The link makes the far grapple arm follow the near one, in the opposite direction.

It joins two 20 mm pins, 218.3 mm apart, through hardened bushes 25 mm across and 15 mm long that are pressed into it. At each end it runs between two levers with 17 mm between them, and turns about 80° on the near pin.

If only the far arm meets a tree, the whole closing force passes through: 73 kN of pull. Opening can push with 47 kN.

Watch the near arm's tube, 64 mm across. With the grapple shut, its axis comes within 43.4 mm of the line between the pins, level with a point 41 mm from the near pin. The link works in the open, among branches. 150 a year.

The tube decides the shape. Between its surface and the line of the pins there is 11.4 mm, so a straight bar as wide as the 42 mm eyes would hit it. I waist the link to 18 mm between the eyes, which leaves 2.4 mm of clearance.

It is 15 mm thick, the length of the bushes, with 1 mm free on each side between the levers. The waist is then 270 mm², and 73 kN makes 270 MPa. Beside the bush an eye has 255 mm² and sees 286 MPa. S355 would have little in hand for knocks, so I use 450 HB wear steel.

47 kN of push is harmless: the waist buckles at about 220 kN.

The link is laser-cut, and both eyes are reamed in one jig so that their distance holds. Nothing is welded to it.

The model, in FreeCAD:

```python
"""Timing link."""

import math

import FreeCAD as App
import Part
from FreeCAD import Vector


def polar(radius, angle, about=(0, 0)):
    return about[0] + radius * math.cos(math.radians(angle)), about[1] + radius * math.sin(math.radians(angle))


def heading(a, b):
    return math.degrees(math.atan2(b[1] - a[1], b[0] - a[0]))


def both(half):
    """A whole outline from its half at negative y, mirrored in the x axis."""
    return [*half, *[(p[0], -p[1], *p[2:]) for p in half[::-1] if p[1]]]


ARM_PIVOT = (365, -120)
FAR_PIVOT = (ARM_PIVOT[0], -ARM_PIVOT[1])
TIMING_R = 60
TIMING_ANGLE = 155
TIMING_BUSH = 25
TIMING_T = 15
TIMING_EYE = 21
TIMING_WAIST = 18
TIMING_ENDS = polar(TIMING_R, TIMING_ANGLE, ARM_PIVOT), polar(TIMING_R, TIMING_ANGLE + 180, FAR_PIVOT)


def outline(rounds):
    """A face inside straight lines that touch each round in turn."""
    rounds = [(p[:2], p[2]) for p in rounds]
    sides = [heading(a, b) - math.degrees(math.acos((ra - rb) / math.dist(a, b))) for (a, ra), (b, rb) in zip(rounds, rounds[1:] + rounds[:1])]
    edges = []
    for i, (centre, r) in enumerate(rounds):
        following, next_r = rounds[(i + 1) % len(rounds)]
        sweep = (sides[i] - sides[i - 1]) % 360 - 360 * (r < 0)
        start, middle, end = [Vector(*polar(r, sides[i - 1] + sweep * part, centre)) for part in (0, 0.5, 1)]
        edges.append(Part.Arc(start, middle, end).toShape())
        edges.append(Part.LineSegment(end, Vector(*polar(next_r, sides[i], following))).toShape())
    return Part.Face(Part.Wire(edges))


def plate(rounds, t, holes):
    part = outline(rounds).extrude(Vector(0, 0, t))
    for centre, d in holes:
        part = part.cut(Part.makeCylinder(d / 2, t + 2, Vector(*centre, -1)))
    return part


def make_timing_link():
    span, hollow = math.dist(*TIMING_ENDS), -40 - TIMING_WAIST / 2
    return plate(both([(0, 0, TIMING_EYE), (40, hollow, -40), (span - 40, hollow, -40), (span, 0, TIMING_EYE)]), TIMING_T, [((0, 0), TIMING_BUSH), ((span, 0), TIMING_BUSH)])


result = make_timing_link()
Part.show(result)
```
